A damper between engine and gearbox needs dry friction to calm resonance. This ring supplies half of it, rubbing on a turning steel plate.

- It sits on a steel cage, on a flat seat from about 178.5 to 188 mm diameter.
- The rubbing plate is 2.2 mm above that seat. Its windows reach out to 176 mm diameter, centred at 30° + 60°n.
- The ring must turn with the cage. The cage's top face, 1.5 mm above the seat, has six slots 14.2 mm wide, from radius 80.2 outward, at 0° + 60°n.
- Pressed with 350 to 650 N; twists through 22° at most.
- Runs dry from -30 to 120 °C, for 8,000 hours without service.
- 20,000 a year.

Dry sliding on steel, with keys to carry the torque, suits an injection-moulded ring. I choose PA6-GF30; the glass stiffens it at 120 °C.

The ring fills the flat seat, 178.5 to 188 mm, and so rubs outside the plate's windows. At 650 N and an assumed friction of 0.25 it gives 0.25 x 650 x 0.092 = 15 N m. Friction and wear need a test.

It is 2.2 mm thick throughout, which fills the gap and stands 0.7 mm above the cage's top face. That 0.7 mm is its wear allowance.

Six lugs, 14 mm wide, reach inward to radius 81. At rest they lie between the plate's windows. Beyond about 2° of twist a window edge slides over them, so they are flush with the ring's face. In their slots they have 0.2 mm of play across and 0.8 mm at the tip, so the ring can grow or shrink without jamming. Lug corners are rounded by 0.6 mm.

The part in FreeCAD (millimetres):

```python
"""Friction ring. Its seat on the cage is at z = 5.5, and the plate it rubs on at z = 7.7."""

import FreeCAD as App
import Part
from FreeCAD import Vector

SIDE_Z = 7.7
CAGE_CORNER = 0.6
RING_OD, RING_ID, RING_T = 188, 178.5, 2.2
LUGS, LUG_W, EAR_R = 6, 14, 81  # the ring is keyed by lugs, in slots that let it shrink and grow
RING_Z = SIDE_Z - RING_T
LUG_L = (RING_OD + RING_ID) / 4 - EAR_R

lug = Part.makeBox(LUG_L, LUG_W, RING_T, Vector(EAR_R, -LUG_W / 2, RING_Z))
upright = [e for e in lug.Edges if e.BoundBox.ZLength > RING_T / 2]
lug = lug.makeFillet(CAGE_CORNER, upright)
lugs = [lug.rotated(Vector(0, 0, 0), Vector(0, 0, 1), i * 360 / LUGS) for i in range(LUGS)]

ring = Part.makeCylinder(RING_OD / 2, RING_T, Vector(0, 0, RING_Z)).cut(
    Part.makeCylinder(RING_ID / 2, RING_T, Vector(0, 0, RING_Z))
)

result = ring.multiFuse(lugs).removeSplitter()
Part.show(result)
```
